- Two of these carry an electrical cabinet of about 150 kg above the deck of a tracked machine; cables pass between them.
- Datum: the beam's outer face, the deck's top and the cabinet's middle.
- The cabinet's underside is 211 mm above the deck.
- Below the 2 mm deck runs an 80 mm wide frame tube with M8 nuts, 40 mm in from the datum face and ±400 across.
- The cabinet's floor is held by M8 screws from above, 100 mm in and ±400 across. Nobody can reach a nut there.
- Closing plates stand against both ends, 450 from the middle, and are welded to them.
- The lower screws must be tightened before the cabinet is set on.
- Driving over debris shakes it. Forty a year.

Each beam carries half the cabinet, about 75 kg, and has to be screwed down first and receive the cabinet afterwards.

A channel does both: S235 sheet, 4 mm thick, laser-cut and bent twice, 900 long and 211 high. The web carries the weight and closes the plinth to the outside. The open side leaves the cables their way.

The flanges are 125 mm deep. The upper one needs that to reach the cabinet's screws at 100 mm, with 19.5 mm of metal beyond the holes. Those two holes are 11 mm, for M8 rivet nuts, since no spanner gets underneath.

The lower flange has two 9 mm holes over the frame tube. Straight above them, 26 mm holes in the upper flange let a driver and the 13 mm screw heads through. Without them the upper flange would cover the screws.

The model, in OpenSCAD:

```openscad
// Plinth beam.

$fn = 96;

CLEARANCE = 9;   // M8, ISO 273, medium
RIVET_NUT = 11;  // flush rivet nuts, M8: hole

SHEET = 2;
FRAME_TOP = 865;
DECK = FRAME_TOP + SHEET;
RAIL_W = 80;
CABINET_Z = [1078, 2125];
PLINTH_T = 4;
PLINTH_FLANGE = 125;
PLINTH_X = 450;
PLINTH_H = CABINET_Z[0] - DECK;
PLINTH_BOLTS = [for (x = [-400, 400]) [x, RAIL_W / 2, PLINTH_T]];
CABINET_BOLTS = [for (x = [-400, 400]) [x, 100, PLINTH_H]];

BEND_R = PLINTH_T;  // inside the bends
eps = 0.5;

// A cylinder along Z, from span[0] to span[1]
module rod(d, span) {
    translate([0, 0, span[0]])
        cylinder(d = d, h = span[1] - span[0]);
}

module rounded(size, r) {
    offset(r = r) offset(delta = -r) square(size);
}

// Side view of the bent sheet: y to the right, z up
module channel() {
    long = PLINTH_FLANGE + 20;  // rounded far ends fall outside the flanges
    intersection() {
        square([PLINTH_FLANGE, PLINTH_H]);
        difference() {
            rounded([long, PLINTH_H], BEND_R + PLINTH_T);
            translate([PLINTH_T, PLINTH_T])
                rounded([long, PLINTH_H - 2 * PLINTH_T], BEND_R);
        }
    }
}

difference() {
    rotate([90, 0, 90])
        linear_extrude(height = 2 * PLINTH_X, center = true)
            channel();

    for (seat = PLINTH_BOLTS) translate(seat) {
        rod(CLEARANCE, [-PLINTH_T - eps, eps]);
        rod(26, [PLINTH_H - 20, PLINTH_H]);  // way for the driver
    }

    for (mouth = CABINET_BOLTS) translate(mouth)
        rod(RIVET_NUT, [-PLINTH_T - eps, eps]);
}
```
